A scroll pump's body carries its motor, bearings and scrolls. In mm: z from the motor's flange, y up and x rearward from the shaft, angles from x.

- Motor: 110 spigot, four M8 on 130.
- Shaft: seal 40x7 from z 21.5, bearing 47x16 from z 30, held by a 47x1.75 circlip; weights 82 across to z 20.5, 95 from z 51.
- Orbiting scroll: 160 across, 5 throw, back at z 65.
- Three idler bearings, 22x11, flush at z 58, radius 66, at 30°, 150°, 270°; screwed from the motor side.
- Fixed scroll: 214 across, at z 82; M5 at ±73/±70, Ø4 dowels on radius 101 at 20° and 190°, O-ring 184x2.5.
- Inlet: M24x1, upward, y 95, z 28; its KF25 clamp opens over a flat at y 100. Isolation valve: M20x1, rearward, x 36, y 78, z 28, seat 20 deep.
- Handle: two M5 at x ±28, y 95, z 9, lifting 190 N.
- Cable clip: M4, rearward, x 93, y 0, z 21.
- Vacuum-tight; bearings gripped at 95 °C.
- 500 yearly; no face-grooving lathe.

A round body with an inlet block on one side would waste much of a billet, so I sand cast it in A356. The sides have draft, two cored pockets thin the heavy sections, and the working faces get machining stock. It is nickel plated.

The cavity, the well under it and the motor side's pocket are cast in, with 3 mm of stock. A casting left solid there would be 82 mm thick. Sand cast A356 shrinks porous in such a lump, and machining would open leaks. The ring round the motor side's pocket is still over 60 mm thick, so the foundry must feed it with risers and cool it with chills. Some pores can remain, so each machined part is resin impregnated and leak tested before plating.

The main bearing's seat is 46.95 mm, 0.05 mm tight. From 20 to 95 °C aluminium outgrows steel by about 47 x 9.5e-6 x 75 = 0.03 mm, so the seat still grips. The idler seats are 0.03 mm tight and lose half of that. The bearing seat and joint face are turned in one chucking, to keep them square.

The orbiting scroll sweeps 170 mm, so its cavity is 173 mm. 

The O-ring groove is milled, 1.9 mm deep for 25% squeeze. Threaded holes from the motor side reach the idlers' screws. They open into the vacuum, so each must be shut by an M12x1.5 plug with a seal. Gas passes the valve's seat and a 10 mm hole to the scrolls.

The part in build123d (millimetres):

```python
"""Frame."""

from build123d import *

CUT = Mode.SUBTRACT
PITCH = {3: 0.5, 4: 0.7, 5: 0.8, 6: 1, 8: 1.25}
SQUEEZED = 0.75  # depth of an O-ring's seat, in cords
FINE, STUB = 1, 7  # pitch and length of the fittings' threads
FRAME_D, CAVITY_D, JOINT, LEDGE, WELL, WELL_D, POCKET_D, POCKET = 214, 173, 82, 58, 50, 102, 95, 21.5
SPIGOT_D = 110
MOTOR_CIRCLE = 130
RIM_Z = 62
PAD_Y = 95
PAD_X = (-40, 36)
PAD_END = 58
INLET_Z = 28
VALVE_Y = 78
VALVE_SEAT = 20
CLAMP_FLAT = 5
CORE_STOCK = 3  # machining stock in the hollows that are cast in
MAIN_SEAT = 46.95
IDLER_SEAT = 21.97
PLUG_SEAT = 5.5
IDLER_R = 66
IDLER_W = 11
MAIN_Z = 30
MAIN_W = 16
COLLAR = MAIN_Z + MAIN_W
RING_GROOVE, RING_W = 186.5, 3.4
CLIP_GROOVE = (49.5, COLLAR, COLLAR + 1.85)


def facing(origin, z, x=None):
    return Plane(origin, x_dir=x, z_dir=z).location


def radial(angle, r, z):
    return Rot(0, 0, angle) * Pos(r, 0, z) * Rot(0, 90, 0)


def around(d, count, start=0, z=0):
    return [Rot(0, 0, start + 360 / count * k) * Pos(d / 2, 0, z) for k in range(count)]


def corners(dx, dy, place=Pos()):
    return [place * Pos(i * dx / 2, j * dy / 2) for i in (-1, 1) for j in (-1, 1)]


LEFT = (-1, 0, 0)
RIGHT = (1, 0, 0)
FLIP = Rot(180, 0, 0)
IDLERS = [Pos(p.position) for p in around(2 * IDLER_R, 3, 30)]
IDLER_PLUGS = [p * Pos(0, 0, PLUG_SEAT) * FLIP for p in IDLERS]
MOTOR_BOLTS = [p * FLIP for p in around(MOTOR_CIRCLE, 4, 45)]
SCROLL_BOLTS, DOWELS = corners(146, 140), [Rot(0, 0, a) * Pos(101, 0, JOINT) for a in (20, 190)]
INLET, VALVE = facing((0, PAD_Y, INLET_Z), (0, 1, 0), LEFT), facing((PAD_X[1], VALVE_Y, INLET_Z), RIGHT, (0, 1, 0))
SUCTION, CLIP = Pos(22, VALVE_Y - 1, LEDGE), radial(0, 93, INLET_Z - 7)
HANDLE_SCREWS = [Pos(x, -19) for x in (-28, 28)]


def rod(d, z0, z1, mode=Mode.ADD):
    with Locations((0, 0, (z0 + z1) / 2)):
        Cylinder(d / 2, abs(z1 - z0), mode=mode)


def bore(d, z0, z1):
    rod(d, z0, z1, CUT)


def slab(dx, dy, z0, z1, x=0, y=0, mode=Mode.ADD):
    with Locations((x, y, (z0 + z1) / 2)):
        Box(dx, dy, abs(z1 - z0), mode=mode)


def turned(*points, mode=Mode.ADD):
    """Revolves a half section given as (diameter, z)."""
    with BuildSketch(Plane.XZ) as half:
        Polygon(*[(d / 2, z) for d, z in points], align=None)
    revolve(half.sketch, Axis.Z, mode=mode)


def groove(d, z0, z1, outside=100):
    turned((d, z0), (outside, z0), (outside, z1), (d, z1), mode=CUT)


def tapped(d, depth):
    bore(d, -depth, 0)
    bore(round(d - PITCH[d], 1), -depth - 3 * PITCH[d], 0)


def ring_seat(d, cord):
    """Diameter and depth of the recess for a face O-ring round a hole."""
    return d + 2 * cord + 1.2, SQUEEZED * cord


def port(d, depth, cord=2):
    """Fine-threaded port with its O-ring seat."""
    seat, deep = ring_seat(d, cord)
    bore(seat, -deep, 0)
    bore(d, -STUB - 1.5, 0)
    bore(d - FINE, -depth, 0)


def arc_slot(r, start, sweep, width):
    with BuildSketch() as slot:
        with BuildLine(mode=Mode.PRIVATE):
            middle = CenterArc((0, 0), r, start, sweep)
        SlotArc(middle, width)
    return slot.sketch


def frame_casting(stock=0):
    """The frame as cast, with this stock on the outer faces that are machined, and CORE_STOCK in the hollows."""
    with BuildPart() as casting:
        turned((0, -2), (187, -2), (FRAME_D - 14, RIM_Z - 7), (FRAME_D + 1.5 * stock, RIM_Z + 0.75 * stock), (FRAME_D + 2 * stock, JOINT + stock), (0, JOINT + stock))
        with BuildSketch(Plane.XY.offset(-2)), Locations((sum(PAD_X) / 2, PAD_Y - 18)):  # inlet block
            RectangleRounded(PAD_X[1] - PAD_X[0] + 2, 40, 3)
        extrude(amount=RIM_Z + 2, taper=-1.5)
        split(bisect_by=Plane.XY.offset(-stock))
        split(bisect_by=Plane((0, PAD_Y + CLAMP_FLAT + stock, JOINT), z_dir=(0, -1, stock / 100)))  # room to open the clamp
        for angle in (-10, 190):  # cored pockets
            extrude(Pos(0, 0, -4) * arc_slot(72, angle - 15, 30, 28), 46, taper=3, mode=CUT)
        cavity, well, pocket = (d - 2 * CORE_STOCK for d in (CAVITY_D, WELL_D, POCKET_D))
        turned((0, WELL + CORE_STOCK), (well - 1, WELL + CORE_STOCK), (well, LEDGE + CORE_STOCK), (cavity - 2, LEDGE + CORE_STOCK),
               (cavity, JOINT + 4), (0, JOINT + 4), mode=CUT)  # cavity and well, with draft
        turned((0, -4), (pocket, -4), (pocket - 2, POCKET - CORE_STOCK), (0, POCKET - CORE_STOCK), mode=CUT)  # the motor side's pocket
    return casting.part


with BuildPart() as frame:
    add(frame_casting())
    for d, z0, z1 in ((CAVITY_D, LEDGE, JOINT), (WELL_D, WELL, JOINT), (MAIN_SEAT, MAIN_Z, JOINT), CLIP_GROOVE,
                      (36, POCKET, JOINT), (40, 0, POCKET + 7), (POCKET_D, 0, POCKET), (SPIGOT_D, 0, 4)):
        bore(d, z0, z1)
    groove(RING_GROOVE - RING_W, JOINT - 2.5 * SQUEEZED, JOINT, RING_GROOVE + RING_W)
    slab(FRAME_D, 20, 0, PAD_END, y=PAD_Y + 10, mode=CUT)
    with Locations(IDLERS):
        bore(IDLER_SEAT, LEDGE - IDLER_W, LEDGE)
        bore(17, LEDGE - IDLER_W - 1.5, LEDGE)
    with Locations(IDLER_PLUGS):  # the way to the idlers' screws
        bore(18, 0, PLUG_SEAT)
        bore(12, -15, 0)
        bore(10.5, PLUG_SEAT - LEDGE, 0)
    with Locations(INLET):
        port(24, 23)
        with Locations(HANDLE_SCREWS):
            tapped(5, 9)
    with Locations(VALVE):
        bore(36, 0, 60)
        port(20, VALVE_SEAT)
        bore(10, -PAD_X[1], 0)
    with Locations(SUCTION):
        bore(10, INLET_Z - LEDGE, 0)
    with Locations(MOTOR_BOLTS):
        tapped(8, 14)
    with Locations(CLIP):  # seat of the cable clip
        slab(20, 70, 0, 6, x=-3, mode=CUT)
        bore(4, -10, 0)
    with Locations((0, 0, JOINT)), Locations(SCROLL_BOLTS):
        tapped(5, 10.5)
    with Locations(DOWELS):
        bore(4, -8, 0)

result = frame.part
```
